This piece closes the output end of a stepper motor, carries its front bearing and bolts the motor to a machine. Heights run from the mounting face toward the stator.

- Mounting: pilot 73.025 mm across, 1.5 mm proud; four 5.6 mm holes on a 69.6 mm square; within 87 mm square.
- Stator: meets the bell at 13 mm; bore 54.2 mm; a cross 85 mm over its arms, which are 56 mm wide. The rotor's air gap is only 0.1 mm.
- Four countersunk M4 tie screws, heads 8 mm, at 38.25 mm sideways and 23.5 mm up and down from the axis. No head may stand above the mounting face.
- Bearing 35 x 11 mm, from 2 to 13 mm, free to slide; shaft 14 mm. A tool must reach the inner ring from outside.
- Winding insulator: octagonal, 75.2 mm over flats, 56.8 mm bore, reaching down to 3.4 mm.
- Loads: 302 N across the bearing, 200 N along it, 7 N m on the flange.
- 5,000 a year.

The 0.1 mm air gap rules this part. A spigot of 54.17 mm enters the stator bore by 1.5 mm, and the lathe cuts it from the same side as the 35.01 mm bearing seat, so the two stay concentric.

The rest is a hollow with a boss, a ring and four ribs. At 5,000 a year that suits a die casting in A380. The floor lies at 3 mm, which clears the insulator by 0.4. The outside has 1.3 degrees of draft and the hollow 2.4. Turned end faces carry 0.4 mm of stock, and the mounting face 0.8, because parting line and gate lie there.

The flange is 8 mm thick. Behind it the casting follows the stator's cross, which leaves the corners open for mounting bolts. Spot faces 1.3 mm deep sink the tie screws' heads. The 16 mm shaft opening has four notches through which a tool reaches the bearing's inner ring. The pilot also has four shallow recesses and four blind 2.5 mm holes.

CAD program (build123d, mm):

```python
"""Front bell."""

import math
from build123d import *

FLANGE, FLANGE_T, FLANGE_R = 85.5, 8, 6
MOUNT_PITCH, MOUNT_HOLE = 69.6, 5.6
PILOT_D, PILOT_H = 73.025, 1.5
RECESS_IN, RECESS_OUT, RECESS_DEEP, RECESS_RIB = 18, 28, 0.5, 5
FACE_PCD, FACE_HOLE = 34.2, 2.5  # four blind holes in the pilot: their circle and their size
FACE_HOLE_DEEP = 2.5  # blind, 1 short of the bearing seat
OPENING_D, NOTCH_W, NOTCH_R = 16, 4.6, 10.5
BODY, ARM, ARM_R, CUTBACK_R = 85, 56, 4.5, 5
FRONT_L = 13
TIE_X = 38.25
TIE_Y = 23.5
TIE_HEAD_D, TIE_SINK_D, TIE_SINK = 8, 9.8, 1.3  # countersunk heads, below a spot face that runs out at the flange's edge
CLEAR = {3: 3.4, 4: 4.5}  # clearance holes by screw size
DRAFT_OUT, DRAFT_IN, DRAFT_CORE = 1.3, 2.4, 3
STOCK, PARTING_STOCK = 0.4, 0.8  # left for the lathe; the gate lies in the thicker one
FLOOR_T = 3
RIB_T = 2.4
RIB_R = 0.8
CAST_R = 1
BOSS_R, RING_IN, RING_OUT = 20.2, 25.1, 27.5  # bearing boss and centring ring
SPIGOT_H, SPIGOT_PLAY = 1.5, 0.03  # enters the stator bore
RELIEF_R = 14  # clears the bearing's inner ring
FRONT_ROOM, CORING_D, CORING_DEEP, CORING_AT = 38.4, 5.2, 9, (22.7, 37.5)
ROTOR_D, AIR_GAP = 54, 0.1
BORE_D = ROTOR_D + 2 * AIR_GAP
POLES = 8
HALF_POLE = 180 / POLES
BEARING_D = 35
BEARING_W = 11
BEARING_SEAT_D = BEARING_D + 0.01
FRONT_BEARING_Z = FRONT_L - BEARING_W
ON_BASE = (Align.CENTER, Align.CENTER, Align.MIN)


def slope(degrees):
    return math.tan(math.radians(degrees))


def polar(radius, degrees):
    return radius * math.cos(math.radians(degrees)), radius * math.sin(math.radians(degrees))


def circle_of(radius, count, first=0):
    return [polar(radius, first + 360 / count * k) for k in range(count)]


def corners(x, y):
    return [(x, y), (-x, y), (-x, -y), (x, -y)]


def at_height(points, z):
    return [(x, y, z) for x, y in points]


TIES = corners(TIE_X, TIE_Y)
MOUNTS = corners(MOUNT_PITCH / 2, MOUNT_PITCH / 2)
FACE_HOLES = circle_of(FACE_PCD / 2, 4, 45)


def half_section(points):
    """A section (radius, z) to be revolved about z; a third number rounds that corner."""
    with BuildSketch(Plane.XZ) as section:
        Polygon(*[point[:2] for point in points], align=None)
        for radius, z, *rounding in points:
            if rounding:
                fillet(section.vertices().sort_by_distance((radius, z, 0))[0], *rounding)
    return section.sketch


def drafted(sketch, amount, angle):
    """The sketch, which lies across z, drawn out along z with sides that lean in by angle."""
    solids = []
    for face in sketch.faces():
        prism = Solid.extrude(face, (0, 0, amount))
        sides = [f for f in prism.faces() if f.bounding_box().size.Z > abs(amount) / 2]
        solids.append(prism.draft(sides, Plane((0, 0, face.center().Z), z_dir=(0, 0, amount)), angle))
    return solids


def cross_outline(z, inset=0):
    """The outline of stack and bells, moved in by inset."""
    with BuildSketch(Plane.XY.offset(z)) as outline:
        Rectangle(BODY - 2 * inset, ARM - 2 * inset)
        Rectangle(ARM - 2 * inset, BODY - 2 * inset)
        fillet([v for v in outline.vertices() if abs(abs(v.X) - abs(v.Y)) > 1], max(ARM_R - inset, 2))
        fillet([v for v in outline.vertices() if abs(abs(v.X) - abs(v.Y)) < 0.01], CUTBACK_R + inset)
    return outline.sketch


def octagon(z, flat, radius=0):
    """Its flats face the eight poles."""
    with BuildSketch(Plane.XY.offset(z)) as shape:
        RegularPolygon(flat, POLES, major_radius=False, rotation=HALF_POLE)
        if radius:
            fillet(shape.vertices(), radius)
    return shape.sketch


def bearing_hub(face, floor, boss_top, way):
    """Bearing boss, centring ring and four ribs, standing on a bell's floor; way points from the floor to the stack."""
    top = face + way * (SPIGOT_H + STOCK)
    lean = slope(DRAFT_CORE if abs(top - floor) < 15 else DRAFT_IN)
    ring, boss, skirt = abs(top - floor) * lean, abs(boss_top - floor) * lean, RING_OUT + 2 * CAST_R
    with BuildPart() as hub:
        revolve(half_section([(0, floor - way), (skirt, floor - way), (skirt, floor), (RING_OUT + ring - 0.1, floor, CAST_R), (RING_OUT - 0.1, top), (RING_IN, top),
                              (RING_IN - ring, floor, CAST_R), (BOSS_R + boss, floor, CAST_R), (BOSS_R, boss_top), (0, boss_top)]))
        with BuildSketch(Plane.XY.offset(floor - way)) as ribs:
            with PolarLocations((BOSS_R + RING_IN) / 2, 4, 45):
                Rectangle(RING_IN - BOSS_R + 3, RIB_T + 1)
        add(drafted(ribs.sketch, way * (abs(face - floor) - 1), DRAFT_CORE))
        fillet([e for e in hub.edges(Select.NEW) if way * (e.center().Z - floor) > -0.01], RIB_R)
    return hub.part


def bearing_core(mouth, seat_floor, relief, way):
    """The cored bearing seat, with stock, and the relief behind the inner ring."""
    lean, wide = slope(DRAFT_CORE), BEARING_D / 2 - 0.25
    shoulder = seat_floor + way * STOCK
    return half_section([(0, mouth), (wide, mouth), (wide - abs(mouth - shoulder) * lean, shoulder, 0.6), (RELIEF_R, shoulder), (RELIEF_R - 0.8, relief, CAST_R), (0, relief)])


def turned_face(face, boss_top, seat_floor, way):
    """What the lathe takes from a bell's open side: joint face, spigot and bearing seat, each with its lead-in."""
    spigot, seat, top, far = BORE_D / 2 - SPIGOT_PLAY / 2, BEARING_SEAT_D / 2, face + way * SPIGOT_H, face + way * 5
    return half_section([(0, far), (0, seat_floor), (seat, seat_floor), (seat, boss_top - way * 0.5), (seat + 0.5, boss_top), (BOSS_R + 1, boss_top),
                         (BOSS_R + 1, top + way * 0.1), (RING_IN - 1, top + way * 0.1), (RING_IN - 1, top), (spigot - 0.4, top), (spigot, top - way * 0.4), (spigot, face), (FLANGE, face), (FLANGE, far)])


def front_bell_casting():
    parting, pilot_top = -PARTING_STOCK, -PILOT_H - STOCK
    relief = FRONT_BEARING_Z - 0.8
    with BuildPart() as bell:
        with BuildSketch(Plane.XY.offset(parting)) as flange:
            RectangleRounded(FLANGE, FLANGE, FLANGE_R)
        add(drafted(flange.sketch, FLANGE_T - parting, DRAFT_OUT))
        add(drafted(cross_outline(parting, (BODY - FLANGE) / 2), FRONT_L + STOCK - parting, DRAFT_OUT))
        revolve(half_section([(0, parting), (0, pilot_top), (PILOT_D / 2 + STOCK, pilot_top), (PILOT_D / 2 + STOCK + 0.1, parting)]))
        # Room for the coil ends
        add(drafted(octagon(FRONT_L + STOCK, FRONT_ROOM, 3), FLOOR_T - FRONT_L - STOCK, DRAFT_IN), mode=Mode.SUBTRACT)
        fillet(bell.edges().filter_by_position(Axis.Z, FLOOR_T - 0.01, FLOOR_T + 0.01), CAST_R)
        with BuildSketch(Plane.XY.offset(FRONT_L + STOCK)) as coring:
            with Locations(*corners(*CORING_AT)):
                Circle(CORING_D / 2)
        add(drafted(coring.sketch, -CORING_DEEP, DRAFT_CORE), mode=Mode.SUBTRACT)
        fillet(bell.edges().filter_by_position(Axis.Z, FRONT_L + STOCK - CORING_DEEP - 0.01, FRONT_L + STOCK - CORING_DEEP + 0.01), CAST_R)
        add(bearing_hub(FRONT_L, FLOOR_T, FRONT_L + STOCK, 1))
        revolve(bearing_core(FRONT_L + STOCK, FRONT_BEARING_Z, relief, 1), mode=Mode.SUBTRACT)
        # Shaft opening; a tool reaches the bearing's inner ring through its four notches
        with BuildSketch(Plane.XY.offset(relief)) as opening:
            Circle(OPENING_D / 2 + 0.2)
            with PolarLocations(0, 2, 0, 180):
                RectangleRounded(2 * NOTCH_R + 0.4, NOTCH_W + 0.4, 0.7)
        add(drafted(opening.sketch, pilot_top - relief, 4), mode=Mode.SUBTRACT)
        # Four shallow sectors in the pilot
        with BuildSketch(Plane.XY.offset(pilot_top)) as sectors:
            Circle(RECESS_OUT + 0.2)
            Circle(RECESS_IN - 0.2, mode=Mode.SUBTRACT)
            with PolarLocations(0, 2, 45, 180):
                Rectangle(PILOT_D, RECESS_RIB - 0.4, mode=Mode.SUBTRACT)
            fillet(sectors.vertices(), 1.2)
        add(drafted(sectors.sketch, STOCK + RECESS_DEEP, 20), mode=Mode.SUBTRACT)
        # Cored leads of the mounting and tie holes
        for points, hole, z in ((MOUNTS, MOUNT_HOLE, FLANGE_T), (TIES, CLEAR[4], FRONT_L + STOCK)):
            with Locations(*at_height(points, parting)):
                Cone(hole / 2 - 0.25 - (z - parting) * slope(DRAFT_CORE - 0.3), hole / 2 - 0.25, z - parting, align=ON_BASE, mode=Mode.SUBTRACT)
    return bell.part


pilot = PILOT_D / 2
with BuildPart() as bell:
    add(front_bell_casting())
    # Mounting face and pilot: NEMA 34
    revolve(half_section([(0, -PILOT_H), (pilot - 0.3, -PILOT_H), (pilot, 0.3 - PILOT_H), (pilot, 0), (FLANGE, 0), (FLANGE, -5), (0, -5)]), mode=Mode.SUBTRACT)
    revolve(turned_face(FRONT_L, FRONT_L, FRONT_BEARING_Z, 1), mode=Mode.SUBTRACT)
    with Locations(*MOUNTS):
        Cylinder(MOUNT_HOLE / 2, FLANGE_T, align=ON_BASE, mode=Mode.SUBTRACT)
    with Locations(*TIES):
        Cylinder(CLEAR[4] / 2, FRONT_L, align=ON_BASE, mode=Mode.SUBTRACT)
        Cylinder(TIE_SINK_D / 2, TIE_SINK, align=ON_BASE, mode=Mode.SUBTRACT)
    with Locations(*at_height(TIES, TIE_SINK)):
        Cone(TIE_HEAD_D / 2, 0, TIE_HEAD_D / 2, align=ON_BASE, mode=Mode.SUBTRACT)
    with Locations(*at_height(FACE_HOLES, -PILOT_H)):
        Cylinder(FACE_HOLE / 2, FACE_HOLE_DEEP, align=ON_BASE, mode=Mode.SUBTRACT)

result = bell.part
```
